The housing closes and cools a 50 W pump motor in splashing coolant, and its open rim is the datum. It centres on an 87.9 mm spigot 4 mm high and is held by two M5 screws from below, 108 mm apart; inside it holds an 86.09 mm stator from 21 to 61 mm, which must not turn even when hot and has a flat 1.4 mm deep for a set screw at 41 mm, facing the terminal box, coil ends that reach 38 mm radius and stand 23 mm beyond it, and a 30 x 9 mm bearing from 80 mm with a 1.5 mm spring washer above it. One side, square to the screws, carries a terminal box with a lead hole of 9 mm at 77 mm height, an M4 screw 18 mm to each side of it, and a third 31 mm below one of these; 4,000 a year.

Aluminium carries the stator's heat to the skin. Gravity die casting gives a sound cup at this volume, and all three seats are bored in one chucking, so that rotor and stator share an axis.

The stator is shrunk in against a step. Its 0.09 mm of interference strains the wall by 0.09 / 86, or about 75 MPa, so the A356 is treated to T6. The fit fades as the housing warms, so an M5 set screw through the pad holds the stator.

- The lugs begin 3 mm above the rim, so that the rims meet first.
- A flat pad takes the terminal box. The third M4 hole is blind, where the wall is about 10 mm thick.
- Lead-in chamfers guide the stator and the bearing.
- The outside has 1.25° of draft.

The model, in OpenSCAD:

```openscad
// Motor housing. The finished rim, the brief's datum, lies at z = 44, and the cup opens downward.

$fn = 192;
eps = 0.01;

MOTOR_D = 97;
SEAM_Z = 44;
TOP_Z = 139;
DRAFT = 1.25;
REGISTER_D = 88;
REGISTER_Z = 48;
LUG_W = 25;
LUG_Y = 59;
LUG_SCREW_Y = 54;
HOUSING_LUG_Z = 47;
HOUSING_LUG_T = 10;
PAD_X = 50.5;
PAD_W = 58;
CAP_T = 3.5;
HUB_D = 37;
HUB_Z = 122;
DIE_STOCK = 1.2;
LEAD_Z = 121;
LEAD_HOLE = 9;
BOX_SCREW_Y = 18;
STATOR_LEAD_IN = [1, 3];
BEARING_LEAD_IN = [1, 2];
FOOT_AT = [-31, -BOX_SCREW_Y];  // the terminal box's third screw
FOOT_TAPPED = 7;
FOOT_DRILLED = 8.4;
UPPER = [10, 30, 9];
UPPER_Z = 124;
WAVE_H = 1.5;
WAVE_Z = UPPER_Z + UPPER[2];
STATOR_D = 86;
CORE_Z = 65;
CORE_L = 40;
LOCK_DEEP = 1.4;

rim = SEAM_Z - DIE_STOCK;
slope = tan(DRAFT);

function unit(v) = v / norm(v);
function xy(p) = [p[0], p[1]];

function arc(c, r, from, to, steps) =
    [for (i = [0:steps]) let (a = from + (to - from) * i / steps) c + r * [cos(a), sin(a)]];

// The arc of radius r that rounds the corner p between its neighbours a and b.
function corner(a, p, b, r) =
    let (
        u = unit(a - p),
        v = unit(b - p),
        half = acos(u * v) / 2,
        c = p + unit(u + v) * r / sin(half),
        start = p + u * r / tan(half) - c,
        from = atan2(start[1], start[0]),
        sweep = -sign(cross(u, v)) * (180 - 2 * half)
    )
    arc(c, r, from, from + sweep, 8);

// A solid of revolution about z through [r, z] or [r, z, corner radius].
module turned(points) {
    rotate_extrude()
        polygon([for (i = [0:len(points) - 1])
            each len(points[i]) == 3
                ? corner(xy(points[i - 1]), xy(points[i]), xy(points[i + 1]), points[i][2])
                : [points[i]]]);
}

module bore(d, z0, z1) {
    turned([[0, z0], [d / 2, z0], [d / 2, z1], [0, z1]]);
}

// From z = 0 down, ending in a 140 degree point.
module drilled_hole(d, deep) {
    turned([[0, eps], [0, -deep - d / 2 * tan(20)], [d / 2, -deep], [d / 2, eps]]);
}

module blind_hole(d, tapped, drill, drilled) {
    drilled_hole(drill, drilled);
    bore(d, -tapped, eps);
}

// The chamfer at a bore's mouth z; the bore runs up.
module lead_in(d, chamfer, z) {
    turned([[0, z - eps], [d / 2 + chamfer[0], z - eps], [d / 2 + chamfer[0], z],
            [d / 2, z + chamfer[1]], [0, z + chamfer[1]]]);
}

// The round body with the flat pad for the terminal box, drawn in by inset.
pad_r = 6.5;
neck_r = 4;
neck_y = PAD_W / 2 + neck_r;
neck_x = -sqrt(pow(MOTOR_D / 2 + neck_r, 2) - pow(neck_y, 2));
neck_a = atan2(neck_y, neck_x);

function outline(inset) =
    let (
        steps = 150,
        round_side = arc([0, 0], MOTOR_D / 2 - inset, -neck_a, neck_a, steps),
        corner_x = pad_r - PAD_X,
        corner_y = PAD_W / 2 - pad_r
    )
    concat(
        [for (i = [1:steps - 1]) round_side[i]],
        arc([neck_x, neck_y], neck_r + inset, neck_a + 180, 270, 12),
        arc([corner_x, corner_y], pad_r - inset, 90, 180, 24),
        arc([corner_x, -corner_y], pad_r - inset, 180, 270, 24),
        arc([neck_x, -neck_y], neck_r + inset, 90, 180 - neck_a, 12)
    );

// The drafted body, its top edge rounded.
module body() {
    top_r = 4;
    centre_z = TOP_Z - top_r;
    centre_inset = (centre_z - rim) * slope + top_r / cos(DRAFT);
    steps = 16;
    levels = concat(
        [[0, rim]],
        [for (i = [0:steps]) let (a = DRAFT + (90 - DRAFT) * i / steps)
            [centre_inset - top_r * cos(a), centre_z + top_r * sin(a)]]
    );
    n = len(outline(0));
    last = len(levels) - 1;
    polyhedron(
        points = [for (l = levels) each [for (p = outline(l[0])) [p[0], p[1], l[1]]]],
        faces = concat(
            [[for (i = [0:n - 1]) i]],
            [for (k = [0:last - 1], i = [0:n - 1]) let (j = (i + 1) % n)
                [k * n + i, (k + 1) * n + i, (k + 1) * n + j, k * n + j]],
            [[for (i = [n - 1:-1:0]) last * n + i]]
        ),
        convexity = 4
    );
}

module lugs() {
    r = 2;
    hull()
        for (x = [-1, 1], y = [-1, 1])
            translate([x * (LUG_W / 2 - r), y * (LUG_Y - r), HOUSING_LUG_Z])
                cylinder(r1 = r, r2 = r - HOUSING_LUG_T * tan(2), h = HOUSING_LUG_T);
}

// The cup as it leaves the die, with stock on its rim and in its bores.
module housing_casting() {
    ceiling = TOP_Z - CAP_T;
    mouth = STATOR_D / 2 - 1;
    band = MOTOR_D / 2 + 0.4;
    band_top = HOUSING_LUG_Z + HOUSING_LUG_T + 1;
    seat = WAVE_Z + WAVE_H - DIE_STOCK;
    difference() {
        union() {
            body();
            turned([[0, rim], [band, rim], [band - 0.3, band_top], [0, band_top]]);
            lugs();
        }
        turned([
            [0, rim - eps],
            [mouth, rim - eps],
            [mouth - (ceiling - rim) * slope, ceiling, 2],
            [HUB_D / 2 + 0.7, ceiling, 1.5],
            [HUB_D / 2, HUB_Z],
            [UPPER[1] / 2 - 1, HUB_Z],
            [UPPER[1] / 2 - 1.5, seat, 0.8],
            [12, seat],
            [11.8, ceiling, 0.8],
            [0, ceiling]
        ]);
    }
}

// Places children on the pad, z pointing out of it and x up.
module on_pad() {
    translate([(LEAD_Z - SEAM_Z + DIE_STOCK) * slope - PAD_X, 0, LEAD_Z])
        rotate([0, DRAFT - 90, 0])
            children();
}

module on_lock() {
    translate([LOCK_DEEP - STATOR_D / 2, 0, CORE_Z + CORE_L / 2])
        rotate([0, -90, 0])
            children();
}

difference() {
    housing_casting();

    // the rim, faced to the seam
    translate([-100, -100, SEAM_Z - 10])
        cube([200, 200, 10]);

    for (b = [[REGISTER_D, REGISTER_Z + 1], [STATOR_D, CORE_Z + CORE_L], [UPPER[1], WAVE_Z + WAVE_H]])
        bore(b[0], SEAM_Z - eps, b[1]);
    lead_in(STATOR_D, STATOR_LEAD_IN, REGISTER_Z + 1);
    lead_in(UPPER[1], BEARING_LEAD_IN, HUB_Z);

    for (y = [-LUG_SCREW_Y, LUG_SCREW_Y])  // M5
        translate([0, y, 0])
            bore(5, SEAM_Z - eps, CORE_Z);

    for (h = [[0, LEAD_HOLE], [BOX_SCREW_Y, 4], [-BOX_SCREW_Y, 4]])  // lead hole and two M4
        on_pad()
            translate([0, h[0], 0])
                cylinder(d = h[1], h = 28, center = true);

    on_pad()
        translate([FOOT_AT[0], FOOT_AT[1], 0])
            blind_hole(4, FOOT_TAPPED, 3.3, FOOT_DRILLED);

    on_lock()
        bore(5, 0, 10);
}
```
